Heights in mm from the joint with the valve's body.

- Role: closes a diaphragm water valve, clamps the diaphragm's rim, guides the solenoid's plunger and holds its fixed pole.
- Body: four 3.5 mm tapping screws on a 37 mm square.
- Diaphragm: rim 33 across and 2 thick, lying on the joint. Its middle carries a disc, 19 across, with its top at 2.5; it must rise 1.5 and stop.
- Plunger: 8 across, upper end at 27 when shut; must rise 2 and stop, and not stick to the pole. A 3 mm spring presses on it from above.
- Pole: steel, 8 across and 14 long, knurled, upper end at 43.8. It must stay dry.
- Coil: bore 10.9, from 10.5 up to 43.8.
- Water at 8.6 bar and 49 °C, held for years.
- Quantity: 2,000 a year.

Any joint between tube and pole could leak at 8.6 bar, so the cover is moulded round the pole in one piece. PPS with 40% glass keeps its size in warm water under lasting load.

The tube's bore ends at 29, which stops the plunger after 2 mm. A 0.8 mm skin then separates it from the pole, keeping the pole dry and the plunger from sticking. The tube's wall is 1.0 mm: it fits the coil's bore, and the hoop stress is 0.86 × 8.64 / (2 × 1.03) = 3.6 MPa. Water pushes the pole outward with 46 N, which its knurl holds.

Below, a recess 1.6 mm deep squeezes the 2 mm rim by a fifth. The roof at 4.0 stops the disc after 1.5 mm.

The 46 mm square flange is 4 mm thick. Pressure over the 34.4 mm recess lifts it with 800 N, 200 N per screw. Draft runs from 0.5° to 1°, and the mould parts at the joint.

The part in OpenSCAD (millimetres):

```openscad
// Valve cover. Clamps the diaphragm's rim and guides the plunger in a closed tube, whose end is moulded round the core.
// The joint with the valve's body lies at z = 28.

$fn = 96;

DRAFT = 1;  // degrees; the tube, its bore, the recesses and the screw holes have half
CHAMBER_R = 14;
CUP_R = 17.5;
CUP_H = 28;
SEAT_Z = 27;
POST = 18.5;
PAD_T = 2;
DISC_T = 1.5;
LIFT = 1.5;
PILOT_Z = 32;
PLUNGER_D = 8;
PLUNGER_L = 21.5;
STROKE = 2;
TIP_T = 1.5;
PLUNGER_TOP = PILOT_Z + TIP_T + PLUNGER_L;
COVER_T = 4;
COVER_TOP = 35.5;
COIL_Z = 38.5;
COIL_H = 35;
YOKE_T = 1.7;
CORE_Z = PLUNGER_TOP + STROKE + 0.8;  // a skin keeps the core dry and the plunger from sticking
CORE_TOP = COIL_Z + COIL_H - YOKE_T;
CORE_PROUD = 1.5;
CORE_L = CORE_TOP - CORE_Z;
POSTS = [for (x = [-POST, POST], y = [-POST, POST]) [x, y]];
EPS = 0.01;

roof = SEAT_Z + PAD_T + DISC_T + LIFT;
stop = PLUNGER_TOP + STROKE;

// A moulded boss or core pin: d across at z0, narrowing toward z1.
// Its wide end runs on past z0 by over, at the same draft.
module tapered(d, z0, z1, draft = DRAFT / 2, over = 0) {
    start = z0 - sign(z1 - z0) * over;
    wide = d / 2 + over * tan(draft);
    end = d / 2 - abs(z1 - z0) * tan(draft);
    rotate_extrude()
        polygon([[0, start], [wide, start], [end, z1], [0, z1]]);
}

// The fixed pole that draws the plunger, knurled into the cover.
module solenoid_core() {
    cylinder(d = PLUNGER_D, h = CORE_L);
}

// The square flange, with a rounded corner about each screw.
module flange() {
    hull()
        for (p = POSTS)
            translate(p)
                tapered(9, CUP_H, CUP_H + COVER_T, draft = DRAFT);
}

module cover() {
    difference() {
        union() {
            flange();
            tapered(2 * CUP_R, CUP_H + 1, COVER_TOP, draft = DRAFT);
            tapered(15, COVER_TOP, COIL_Z - 0.3, draft = 20, over = EPS);
            tapered(10.7, COVER_TOP, CORE_TOP - CORE_PROUD, over = EPS);
        }
        tapered(2 * CUP_R - 0.6, CUP_H, CUP_H + 0.8 * PAD_T, over = EPS);
        tapered(2 * CHAMBER_R, CUP_H, roof, over = EPS);
        tapered(PLUNGER_D + 0.7, roof, stop, over = EPS);
        translate([0, 0, CORE_Z])
            solenoid_core();
        for (p = POSTS)
            translate(p)
                tapered(4, CUP_H + COVER_T, CUP_H - EPS, over = EPS);
    }
}

cover();
```
